This part is the end contact of a high-voltage fuse link, and it closes the body. Spring clips grip it: 45 ±1 mm across, 33 +2/-0 mm long, then a shoulder.

Measure from the contact's end face. A silvered sleeve, 74.07 mm outside, lies from 34.7 to 48.7 mm and passes on 63 A. A socket 40.7 mm across stands 12 mm up from it, inside the contact. An O-ring of 1.5 mm cord follows, on a 71.77 mm seat. The ceramic body is then 73.7 mm across as far as 59.5 mm, where a groove 1.7 mm deep begins with a 45° face.

At one end of the link a 13.5 mm striker bush with a 17 mm flange comes through from inside; at the other, sand is poured in. A 22 mm cover, up to 0.5 mm thick, must not stand above the end face. Pressure pushes outward with 12 kN. Quantity: 40,000 a year.

Copper carries the current and draws well, and silver keeps the dry contacts good. I blank and draw 1.2 mm sheet in steps, with 3 mm outside corners. The contact comes out 45 mm across and 33.5 mm long, and the skirt 76 mm.

A drawn wall is not true enough for a press fit, so the skirt is bored to 74.0 mm, leaving 1.0 mm of wall. That is 0.07 mm tight on the sleeve and squeezes the O-ring by 26%. The O-ring stands 74.8 mm across before the cap goes on, and a square mouth would cut it. So the bore's mouth is opened by 0.4 mm all round, to 74.8 mm, over its last 1 mm, before fitting.

After fitting, the skirt's last 2.5 mm is rolled at 45° into the body's groove. The 12 kN then pulls on π × 75 × 1.0 = 236 mm² of skirt, or 51 MPa. The lead is rolled in too, and leaves 0.9 mm of the lip's straight inner side to bear on the groove's face. The lip itself needs a pull test.

One 13.7 mm hole serves both ends, so there is one cap to tool: it passes the bush or lets in the sand. The face round it is sunk 0.5 mm for the cover.

The part in CadQuery (millimetres):

```python
"""Cap. The hole takes the striker at one end of the link, and lets the sand in at the other."""

from math import cos, radians, sin, tan
import cadquery as cq

BODY_L, UNDERSIZE = 537, 0.5
CONTACT_D, CONTACT_L = 45, 33.5
SKIRT_D, SKIRT_L, CAP_R = 76, 26, 3
CAP_T = 1.2
RECESS_D, RECESS_H, RECESS_RAMP = 23.5, 0.5, 1.2  # seat of the cover
LIP_L, LIP_ANGLE, LIP_R, LIP_EDGE = 2.5, 45, 2, 0.3  # rolled into the body's groove
SKIM, BORE_L = 0.2, 26  # cut from the skirt's drawn wall, where it fits over the sleeve
MOUTH_LEAD, MOUTH_LEAD_L = 0.4, 1  # leads the cap over the O-ring; cut before the lip is rolled
PLAY = 0.2  # striker bush in the hole
BUSH_D = 13.5
SHOULDER = (BODY_L - UNDERSIZE) / 2
FACE = SHOULDER + CONTACT_L
RIM = SHOULDER - SKIRT_L
CAP_HOLE = BUSH_D + PLAY
SKIRT_T = CAP_T - SKIM
SKIRT_BORE = SKIRT_D - 2 * SKIRT_T


def drawn_shell(middle, wall, radius):
    """A round drawn cup, from the corners of its wall's middle line and their outside radius."""
    points = [cq.Vector(x, z) for x, z in middle]
    legs = [b - a for a, b in zip(points, points[1:])]
    bends = [(radius - wall / 2) * tan(a.getAngle(b) / 2) for a, b in zip(legs, legs[1:])]
    trims = [0, *bends, 0]

    # the straight runs of the wall's two sides, out along one and back along the other
    out, back = [], []
    for i, leg in enumerate(legs):
        along = leg.normalized()
        across = cq.Vector(-along.y, along.x) * (wall / 2)
        start = points[i] + along * trims[i]
        end = points[i + 1] - along * trims[i + 1]
        out = out + [((start + across).toTuple()[:2], (end + across).toTuple()[:2])]
        back = [((end - across).toTuple()[:2], (start - across).toTuple()[:2])] + back

    profile = cq.Workplane("XZ").moveTo(*back[-1][1])
    for side in (out, back):
        profile = profile.lineTo(*side[0][0]).lineTo(*side[0][1])
        for start, end in side[1:]:
            profile = profile.tangentArcPoint(start, relative=False).lineTo(*end)
    return profile.close().revolve(360, (0, 0, 0), (0, 1, 0))


def rolled_lip():
    """The end of the cap's skirt, with its knee at z = 0."""
    middle, angle = (SKIRT_D - SKIRT_T) / 2, radians(LIP_ANGLE)
    edge = (middle - LIP_L * sin(angle), -LIP_L * cos(angle))
    lip = drawn_shell([(middle, LIP_R), (middle, 0), edge], SKIRT_T, LIP_R)
    # the mouth's lead, now on the lip's inner side; the cutter reaches past the corner that it takes off
    along = cq.Vector(-sin(angle), -cos(angle)) * MOUTH_LEAD_L
    inward = cq.Vector(-cos(angle), sin(angle))
    corner = cq.Vector(*edge) + inward * (SKIRT_T / 2)
    points = [corner + along * a + inward * (b * MOUTH_LEAD) for a, b in ((1, 1), (-2, 1), (1, -2))]
    lead = cq.Workplane("XZ").polyline([p.toTuple()[:2] for p in points]).close().revolve(360, (0, 0, 0), (0, 1, 0))
    return lip.edges("<Z").fillet(LIP_EDGE).cut(lead)


contact, skirt = (CONTACT_D - CAP_T) / 2, (SKIRT_D - CAP_T) / 2
face, floor, shoulder = -CAP_T / 2, -RECESS_H - CAP_T / 2, -CONTACT_L - CAP_T / 2
knee, rim = RIM - FACE, RIM - FACE - LIP_L

cap = drawn_shell([(0, floor), (RECESS_D / 2, floor), (RECESS_D / 2 + RECESS_RAMP, face), (contact, face),
                   (contact, shoulder), (skirt, shoulder), (skirt, knee + LIP_R)], CAP_T, CAP_R)
hole = cq.Workplane("XY").circle(CAP_HOLE / 2).extrude(-CONTACT_L)
bore = cq.Workplane("XY", origin=(0, 0, rim)).circle(SKIRT_BORE / 2).extrude(BORE_L)
cap = cap.cut(hole).cut(bore).union(rolled_lip().translate((0, 0, knee)))

result = cap
```
